This piece stands a robot arm on its bench. Origin: the arm's vertical axis, on top of two support beams.

The beams offer M6 nuts at X, Y = ±36 mm. Two 6 mm locating holes at X = ±46, Y = 21 mm must bring the arm back to its place. The arm's first joint sits 64 mm up: 88 mm across, with a spigot of 70 x 1.5 mm, eight M4 threads on an 81 mm circle (first at 22.5°, starting 3 mm behind the face) and a 3 mm dowel on that circle at 180°. Its electronics hang 30 mm below the face and are 67 mm across. A cable connector with an M20 x 1.5 body enters from -X at 16 mm height, and its wires go up to the joint.

A hard stop puts 220 N·m of tilting on it, and the arm with its load weighs 200 N. Make 40 a year.

The joint's hanging electronics ask for a hollow piece, so I turn it from thick 6061 tube with a 68 mm bore right through. That also gives the wires their way up. At 40 a year a casting would need a pattern and nearly the same machining.

The flange is 118 mm across and 30 mm high, enough for the connector's thread in its side. Four M6 screws go in from above, sunk to leave 14 mm under their heads. Taking the tilt on the 72 mm bolt spacing alone, each of two sees 220 / 0.072 / 2 = 1.5 kN.

Above it an 88 mm neck meets the joint, with a 70 mm recess for the spigot. The eight M4 screws come from below in counterbores 25 mm deep, so standard 50 mm screws reach 8 mm into the threads.

Two reamed holes in the underside, 92 mm apart, hold a dowel and a diamond pin, which locate without binding.

The model, in OpenSCAD:

```openscad
// Foot.

$fn = 96;

EDGE = 0.3;
SLIP = 0.04;  // a pilot is this much under its bore
TIGHT = 0.02;
PILOT_H = 1.5;
SHOULDER_HEIGHT = 231;
CLEAR_M4 = 4.5;
CLEAR_M6 = 6.6;
COUNTERBORE_M4 = 7.5;
COUNTERBORE_M6 = 11;

// A spigot, a ring of screws and a dowel at 180 degrees
EIGHT = [for (k = [0:7]) 22.5 + 45 * k];
PILOT = 70;
RADIUS = 40.5;
DOWEL = 3;
GRIP = 5;  // of the corner under the screw heads
REAR_SCREW = 16;  // length through an end bell into a housing
DOWEL_OUT = 3;  // a dowel stands this far into the corner

SERVO_D = 88;
SERVO_LENGTH = 115;
LEG = 52;

FOOT_D = 118;
FOOT_FLANGE = 30;
FOOT_BEVEL = 6;
FOOT_ROUND = 3;
FOOT_H = SHOULDER_HEIGHT - LEG - SERVO_LENGTH;
FOOT_BOLT = 36;  // half the square of the four M6
FOOT_GRIP = 14;  // the metal under their heads
FOOT_SCREW = 50;  // M4 into joint 1
// a dowel and a diamond pin stand half in the foot and half in the rear bearer, so far off its slot
FOOT_DOWEL = [6, 20];
FOOT_DOWEL_X = 46;
FOOT_DOWEL_OFF = 15;
SOCKET_Z = 16;
SOCKET_THREAD = 20;
PLUG_D = 26;

FOOT_SEAT = FOOT_H - (FOOT_SCREW - REAR_SCREW + GRIP);
SOCKET_FACE = FOOT_D / 2 - 2;

eps = 0.01;


// A blind reamed hole from z = 0 upward, with the drill's run-out at its end
module ream(d, depth) {
    translate([0, 0, -eps]) {
        cylinder(d = d, h = depth + eps);
        cylinder(d = round((d - 0.15) * 10) / 10, h = depth + 0.8 + eps);
    }
}


module foot_outline() {
    r = FOOT_D / 2;
    neck = SERVO_D / 2;
    bore = PILOT / 2 - 1;
    seat = PILOT / 2;
    seat_z = FOOT_H - PILOT_H - 1;

    // flange
    intersection() {
        offset(r = FOOT_ROUND) offset(delta = -FOOT_ROUND)
            polygon([[0, -10], [r, -10], [r, FOOT_FLANGE - FOOT_BEVEL],
                     [neck + 4, FOOT_FLANGE], [0, FOOT_FLANGE]]);
        polygon([[bore + EDGE, 0], [r - 1, 0], [r + eps, 1 + eps],
                 [r + eps, FOOT_FLANGE + 1], [bore, FOOT_FLANGE + 1], [bore, EDGE]]);
    }

    // neck
    polygon([[bore, FOOT_FLANGE / 2], [neck, FOOT_FLANGE / 2],
             [neck, FOOT_H - EDGE], [neck - EDGE, FOOT_H],
             [seat + 0.5, FOOT_H], [seat, FOOT_H - 0.5],
             [seat, seat_z], [bore + EDGE, seat_z], [bore, seat_z - EDGE]]);
}


module foot_holes() {
    // screws into joint 1
    for (a = EIGHT) rotate(a) translate([RADIUS, 0, 0]) {
        translate([0, 0, FOOT_SEAT - eps])
            cylinder(d = CLEAR_M4, h = FOOT_H - FOOT_SEAT + 2 * eps);
        translate([0, 0, -eps])
            cylinder(d = COUNTERBORE_M4, h = FOOT_SEAT + eps);
    }

    // bolts through the flange
    for (x = [-1, 1], y = [-1, 1]) translate([x * FOOT_BOLT, y * FOOT_BOLT, 0]) {
        translate([0, 0, -eps])
            cylinder(d = CLEAR_M6, h = FOOT_FLANGE + 2 * eps);
        translate([0, 0, FOOT_GRIP])
            cylinder(d = COUNTERBORE_M6, h = FOOT_FLANGE - FOOT_GRIP + eps);
    }

    // dowels
    translate([-RADIUS, 0, FOOT_H]) mirror([0, 0, 1])
        ream(DOWEL + SLIP, DOWEL_OUT + 1);
    for (side = [-1, 1])
        translate([side * FOOT_DOWEL_X, FOOT_BOLT - FOOT_DOWEL_OFF, 0])
            ream(FOOT_DOWEL[0] - TIGHT, FOOT_DOWEL[1] / 2 + 0.5);

    // socket
    translate([-FOOT_D / 2 - eps, 0, SOCKET_Z]) rotate([0, 90, 0])
        cylinder(d = PLUG_D - 1, h = FOOT_D / 2 - SOCKET_FACE + eps);
    translate([-SOCKET_FACE - eps, 0, SOCKET_Z]) rotate([0, 90, 0])
        cylinder(d = SOCKET_THREAD, h = SOCKET_FACE - PILOT / 2 + 3 + eps);
}


module foot() {
    difference() {
        rotate_extrude($fn = 240) foot_outline();
        foot_holes();
    }
}

foot();
```
